A crawler's camera hangs on two parallel arms that swing up by 56 degrees. A part is needed that ties the arms together and covers the camera's lead between them.

Datum: the arms' shaft, midway between them, with the arms folded and pointing forward.

- The arms' top edges are flat, 42 mm above the datum, from 5 to 177 mm ahead of it. Each is 8 mm thick, with its middle 33.2 mm to the side.
- Each has five M2.5 threads, 17, 53.5, 90, 126.5 and 163 mm ahead.
- With the arms up, the lead's plug rises between them, about 175 mm ahead and within 10 mm of the middle. The lead needs room to sway.
- Should one arm work loose on the shaft, 11 N m must pass across.
- Hands and ropes slide over the top. Wet sewers. 200 a year.

The edges lie in one plane, so a flat plate does the job, laser-cut without any bend. I use 2.5 mm 5052, which resists corrosion and is thick enough to sink M2.5 heads flush, so that nothing catches a rope.

It is 168 mm long and 74.4 mm wide, level with the arms' outer faces. All ten threads are used. If 11 N m has to cross, the end screws of an arm, 146 mm apart, carry about 11 / 0.146 = 75 N each.

For the rising plug the front is open: a notch 48 mm wide runs back to 136 mm from the shaft and ends in a half circle, which has no corner to start a crack. That leaves a prong of 13.2 mm over each arm, enough for the foremost screw. The prongs' inner tips are rounded by 9 mm, since the lead may rub there.

The laser leaves square edges, which can cut hands and chafe the ropes and the lead. So the edges of both faces are rounded by 0.5 mm after cutting, all round and in the notch. Beside the sunk heads, 0.7 mm of the flat top remains.

CAD program (CadQuery, mm):

```python
"""Top plate. Its underside is z = 0, 42 above the arms' shaft, which crosses over x = 0; ahead is -x."""

import cadquery as cq

CLEAR = {2: 2.4, 2.5: 2.9, 3: 3.4, 4: 4.5, 5: 5.5, 6: 6.6, 8: 9}
SUNK_HEAD = 2.24  # ISO 10642, head over thread diameter
ARM_T = 8
ARM_IN = 29.2
ARM_Y = ARM_IN + ARM_T / 2
PLATE_T, PLATE_FRONT, PLATE_REAR, PLATE_NOTCH_X, PLATE_NOTCH_R = 2.5, -177, -9, -160, 24
PLATE_SCREWS = [(-163 + 36.5 * k, s * ARM_Y) for s in (-1, 1) for k in range(5)]

half = ARM_IN + ARM_T
prong = half - PLATE_NOTCH_R

notch = (
    cq.Workplane("XY")
    .center(PLATE_NOTCH_X - half / 2, 0)
    .slot2D(half + 2 * PLATE_NOTCH_R, 2 * PLATE_NOTCH_R)
    .extrude(PLATE_T)
)
prong_corners = cq.selectors.BoxSelector(
    (PLATE_FRONT - 1, -(half - 4), -1), (PLATE_FRONT + 1, half - 4, PLATE_T + 1)
)

plate = (
    cq.Workplane("XY", origin=(PLATE_FRONT, 0, 0))
    .box(PLATE_REAR - PLATE_FRONT, 2 * half, PLATE_T, centered=(False, True, False))
    .edges("|Z")
    .fillet(3)
    .cut(notch)
    .edges("|Z")
    .edges(prong_corners)
    .fillet(0.7 * prong)
    .faces("|Z")
    .edges()
    .fillet(0.5)  # hands, ropes and the lead rub here
    .faces(">Z")
    .workplane(origin=(0, 0, 0))
    .pushPoints(PLATE_SCREWS)
    .cskHole(CLEAR[2.5], SUNK_HEAD * 2.5, 90)
)

result = plate
```
